Cushion between the large face of a lithium pack and the metal case round it, in a robot that is thrown.

- One lies behind and one in front of each of two packs. Pack face: 32.4 x 26.6 mm.
- Gap between pack and case: 1.2 mm. The pad must stay lightly pressed, yet let the pack swell by 1.2 mm in all.
- Behind each pack the case has a 7 x 8.4 mm window for the lead, its corners rounded to 2.2 mm. Its centre lies 9.5 mm outboard of the pack's centre and 9 mm below it, so the two sides are mirror images. The window must stay clear.
- The pack presses on the pad with 500 N for about 2 ms in a landing.
- It is bonded to the case by hand.
- Yearly need: 1,200.

The gap is 1.2 mm, so 1.5 mm foam sheet sits squeezed by a fifth: enough to stop rattle, with room left for a swelling pack to press it further.

The pad measures 29.4 x 23.6 mm, 1.5 mm inside the pack's edge all round. It covers most of the face, and the landing's 500 N spreads over about 610 mm², or 0.8 MPa.

One corner is left out for the lead. The cut begins 5 mm outboard of the centre and 3.8 mm below it, 1 mm clear of the window's edges. That is for placing by hand: with a cut exactly at those edges, a pad bonded 0.5 mm too far outboard or too low would cover the window's edge by as much. The pad is flat and alike on both faces, so turned over it serves the other pack. The front pads don't need the notch but use the same piece.

One steel-rule die therefore cuts all four. Corners have a 1.5 mm radius.

CAD program (CadQuery, mm):

```python
"""Battery pad."""

import cadquery as cq

PACK_LONG = 32.4
PACK_HIGH = 26.6
PACK_Y = 19
PAD_THICK = 1.5
LEAD_WINDOW = (7, 8.4, 2.2)
LEAD_WINDOW_AT = (28.5, -9)
PAD, PAD_CORNER = (PACK_LONG - 3, PACK_HIGH - 3), 1.5
PAD_NOTCH_PLAY = 1  # the pad is placed by hand, and must not cover the window
PAD_NOTCH = (LEAD_WINDOW_AT[0] - PACK_Y - LEAD_WINDOW[0] / 2 - PAD_NOTCH_PLAY, LEAD_WINDOW_AT[1] + LEAD_WINDOW[1] / 2 + PAD_NOTCH_PLAY)  # one corner is left out for the pack's lead
PAD_CORNERS = [(PAD[0] / 2, PAD[1] / 2), (-PAD[0] / 2, PAD[1] / 2), (-PAD[0] / 2, -PAD[1] / 2), (PAD_NOTCH[0], -PAD[1] / 2), PAD_NOTCH, (PAD[0] / 2, PAD_NOTCH[1])]

pad = (
    cq.Workplane("XY")
    .polyline(PAD_CORNERS)
    .close()
    .extrude(PAD_THICK)
    .edges("|Z")
    .fillet(PAD_CORNER)
)

result = pad
```
